- This member ties the plates of a van's trailing arm together and carries the hub plate outboard of them.
- Datum: inner face of the innermost arm plate; x runs outward along the member's axis.
- Steel arm plates fill x = 0 to 8, 113 to 121 and 173 to 181. The steel hub plate fills 301 to 319, and its outer face is milled after welding. All four can be bored to suit.
- The wheel's axis is 122 mm behind the member's and 98 mm above it. A 68 mm half-shaft joint turns there.
- The wheel load acts at x = 352: 5.2 kN standing, 15.6 kN in a pothole. A corner can add 3.6 kN sideways at the ground, 197 mm below the member's axis.
- Two gussets brace the hub plate from x = 189 outward.
- Stones, water and salt. A ribbed plastic plug, pressed in after welding, closes each end of the member. Needed: 100 a year.

The wheel hangs outboard of the arm and behind this member, so it bends and twists at once. A round tube suits both, and it passes through plain bores in all four plates.

The weakest place is the bare tube just outside the last arm plate, at x = 181. Bending there is 15.6 kN × 171 mm = 2.67 kN·m, and torsion is 15.6 kN × 122 mm = 1.90 kN·m. A 60 × 6 mm tube has 12.5 cm³ in bending and 25 cm³ in torsion. That gives 213 and 76 MPa, together about 250 MPa. A corner at the same moment raises this to about 300 MPa. S355 yields at 355, so the margin is 1.2.

The tube is sawn to 327 mm. It stands 8 mm out of the innermost plate, which leaves a ledge for the weld, and ends level with the hub plate's outer face. It has no holes to weaken it, but the weld round it at x = 181 does, just where it is stressed most. The standing wheel alone bends it there with 71 MPa, and every bump swings that. The margin of 1.2 is against yield only; fatigue is still to be checked, at this weld and at the ends of the gussets, which are welded to the tube from x = 189: the bending there is only 5% less, and the notch is sharper.

CAD program (build123d, mm):

```python
"""Cross tube, drawn along z from its inner end: z = 0 here is x = -8 in the brief."""

from build123d import *

RAIL, RAIL_X = (60, 120, 5), 370
RAIL_FACE = RAIL_X + RAIL[0] / 2
TOWER = 10
PIVOT = 202
SHIM = 1
FORK = PIVOT + 2 * SHIM
HUB_X = 742
TRAIL_X = RAIL_FACE + TOWER + FORK / 2
CROSS_TUBE = (60, 6)
CROSS_TUBE_X = TRAIL_X - PIVOT / 2 + 4


def peg(start, way, diameter, length):
    return Solid.make_cylinder(diameter / 2, length, Plane(start, z_dir=way))


def joined(*solids, less=()):
    """One piece: the solids, less the rooms."""
    with BuildPart() as piece:
        for solid in solids:
            add(solid)
        for room in less:
            add(room, mode=Mode.SUBTRACT)
    return piece.part


def drilled(piece, holes):
    """Each hole is (mouth, way, diameter, depth)."""
    return joined(piece, less=[peg(*hole) for hole in holes])


section = CROSS_TUBE
length = HUB_X - CROSS_TUBE_X
holes = ()

with BuildPart() as piece:
    with BuildSketch():
        if len(section) == 3:
            Rectangle(*section[:2])
        else:
            Circle(section[0] / 2)
        offset(amount=-section[-1], mode=Mode.SUBTRACT)
    extrude(amount=length)

result = drilled(piece.part, holes)
```
